In a drone's pesticide pump, the motor turns the impeller by magnets through a closed plastic can. This part holds the outer magnet ring and joins it to the motor's shaft.

Measured from the motor's mounting face toward the pump: the wall it is screwed to ends at 2.5 mm, and two M3 screw heads, 12.5 mm from the axis, stand out to 5.5 mm. The 5 mm shaft reaches 13 mm and has a flat 2 mm from its axis. The can, 25.4 mm across, begins at 14.5 mm and spreads into a flange at 36.5 mm. The magnet ring is 34 mm outside, 27 mm inside and 10 mm long, has four poles, and must lie between 25 and 35 mm. The surrounding bore narrows to 40.4 mm at the motor end. A hole in it at 7 mm admits a hex key. Peak torque is 0.2 N m at 9,600 rpm. 20,000 a year.

The cup must be steel, because it closes the magnetic path behind the four poles. A plastic or aluminium one would waste much of the coupling's pull. Free-cutting 11SMnPb30 turns quickly from bar, and zinc plating guards it from damp.

I turn the magnet seat and the shaft bore in one chucking, so the ring runs true round the can at 9,600 rpm. The seat is 34.1 mm, which leaves 0.05 mm all round for glue. With an outside of 38 mm the wall is just under 2 mm thick, and more than 1 mm stays free to the housing. The cup's floor is 3 mm thick and clears the can's end by 1.5 mm. Its mouth stops 1.5 mm before the can's flange.

A 12 mm hub reaches back along the shaft, with a 5.02 mm bore. An M3 set screw in it bears on the shaft's flat, in line with the key hole, so the cup can be set in place and later taken off.

The part in FreeCAD (millimetres):

```python
"""Magnet cup. It slides onto the motor's shaft, and a set screw bears on the shaft's flat.
z runs toward the motor, whose mounting face lies at z = 56."""

import FreeCAD as App
import Part
from FreeCAD import Vector

CUP_D, CUP_BORE, CUP_Z, CUP_FLOOR, CUP_BACK, CUP_TOP, CUP_HUB, CUP_SEAT = 38, 34.1, 21, 43, 46, 52, 12, 5.02
CUP_SCREW_Z = 49


def bore(shape, d, z0, z1, lead=0.5):
    """A machined bore from its mouth at z0, with a lead-in."""
    mouth = Part.makeCone(d / 2 + lead, d / 2, lead, Vector(0, 0, z0))
    hole = Part.makeCylinder(d / 2, z1 - z0 - lead, Vector(0, 0, z0 + lead))
    return shape.cut(mouth).cut(hole)


# The M3 set screw's hole opens into the shaft's seat
CUP_HOLE = Part.makeCylinder(3 / 2, 4.8, Vector(CUP_HUB / 2, 0, CUP_SCREW_Z), Vector(-1, 0, 0))

cup = Part.makeCylinder(CUP_D / 2, CUP_BACK - CUP_Z, Vector(0, 0, CUP_Z))
cup = cup.fuse(Part.makeCylinder(CUP_HUB / 2, CUP_TOP - CUP_BACK, Vector(0, 0, CUP_BACK)))
cup = bore(cup, CUP_BORE, CUP_Z, CUP_FLOOR, 0.4)
cup = cup.cut(Part.makeCylinder(CUP_SEAT / 2, CUP_TOP - CUP_FLOOR, Vector(0, 0, CUP_FLOOR)))
cup = cup.cut(CUP_HOLE)

result = cup.removeSplitter()
Part.show(result)
```
